Four drone arms are clamped from above by this piece, which also carries the circuit boards; 2,000 a year are wanted. All screws are M3, come from below and are tightened to 0.6 N m: from the aircraft's centre (x sideways, y aft, mm), those at (±28, ±35) run on into 6 mm posts, those at (±30.5, ±63) and (0, ±37) must find their thread here, and four at (±15.25, ±15.25) start under this piece and stand up from it to hold the boards. Two 4.4 mm battery leads pass side by side, running aft, at (18.2, 73), and a pull on them must end here and not at the boards.

Ten screws need a thread here, but laminate threads strip and loose nuts would need a second tool inside the frame. So the plate has ten 4.2 mm holes for steel broaching nuts, whose 4.68 mm knurl cuts its own splines and then holds against turning. Those nuts need 1.53 mm of plate; 2.5 mm carbon laminate gives that and the stiffness to clamp the arms. No nut's axis is nearer than 8 mm to an edge.

The four screws that run on into posts get plain 3.2 mm holes.

The outline covers the arm roots, 84 mm across the wings, and is cut back between them at both ends.

At one rear corner an ear reaches out under the battery leads. Its neck is 8.8 mm wide, the width of the two leads, and its head stands out 3 mm on each side, so a cable tie round neck and leads cannot slip off aft.

Drilling and routing take one set-up.

CAD program (CadQuery, mm):

```python
"""Middle plate."""

from math import dist
import cadquery as cq

QUADRANTS = [(1, -1), (-1, -1), (-1, 1), (1, 1)]  # front left, front right, rear right, rear left
PLATE_T = 2.5


def four(x, y):
    return [(sx * x, sy * y) for sx, sy in QUADRANTS]


def other_side(corners):
    return [(-x, y, r) for x, y, r in reversed(corners)]


def other_end(corners):
    return [(x, -y, r) for x, y, r in reversed(corners)]


def symmetric(half):
    return half + [corner for corner in other_side(half) if corner[0]]


M3_CLEAR = 3.2
INNER_BOLT, OUTER_BOLT = (28, 35), (30.5, 63)
CENTRE_BOLT_Y = 37
CENTRE_BOLTS = [(0, CENTRE_BOLT_Y), (0, -CENTRE_BOLT_Y)]
STACK_PITCH = 30.5  # the standard square of flight stacks
STACK_HOLES = four(STACK_PITCH / 2, STACK_PITCH / 2)
PRESS_NUT_HOLE = 4.2
PRESS_NUTS = four(*OUTER_BOLT) + CENTRE_BOLTS + STACK_HOLES
ROOT_FLANK = [(29, 22.5, 2), (42, 39, 6)]
BATTERY_LEAD_D = 4.4  # 12 AWG
LEAD_TIE_AT = (18.2, 73)  # the battery leads are tied to an ear of the middle plate, which takes their pull
EAR_NECK, EAR_HEAD, EAR_R = 2.5, 3, 1.6
WAIST = [(ROOT_FLANK[0][0], way * ROOT_FLANK[0][1], 6) for way in (-1, 1)]
WING = [(*ROOT_FLANK[1][:2], 2), (38, 72, 3)]
MIDDLE_END = WING + [(28, 72, 3), (13, 58, 4), (8, 48, 3)]
MIDDLE_SIDE = other_end(MIDDLE_END) + WAIST + MIDDLE_END
EAR_SIDE = [(BATTERY_LEAD_D, EAR_NECK, EAR_R), (BATTERY_LEAD_D + EAR_HEAD, EAR_NECK, 1), (BATTERY_LEAD_D + EAR_HEAD, EAR_NECK + EAR_HEAD, 1)]
EAR = [(LEAD_TIE_AT[0] + x, LEAD_TIE_AT[1] + y, r) for x, y, r in [(BATTERY_LEAD_D, -6, EAR_R), *symmetric(EAR_SIDE), (-BATTERY_LEAD_D, -14, 4)]]
MIDDLE_OUTLINE = MIDDLE_SIDE[:-2] + EAR + MIDDLE_SIDE[-1:] + other_side(MIDDLE_SIDE)
MIDDLE_HOLES = {M3_CLEAR: four(*INNER_BOLT), PRESS_NUT_HOLE: PRESS_NUTS}


def plate(corners, thickness):
    """A plate through the corners, each rounded to its own radius."""
    body = cq.Workplane("XY").polyline([(x, y) for x, y, _ in corners]).close().extrude(thickness)
    for radius in sorted({r for _, _, r in corners if r}):
        places = [(x, y) for x, y, r in corners if r == radius]
        body = (
            body.edges("|Z")
            .filter(lambda e: any(dist(p, (e.Center().x, e.Center().y)) < 1e-4 for p in places))
            .fillet(radius)
        )
    return body


piece = plate(MIDDLE_OUTLINE, PLATE_T)
for d, places in MIDDLE_HOLES.items():
    piece = piece.faces(">Z").workplane(origin=(0, 0, 0)).pushPoints(places).hole(d)

result = piece
```
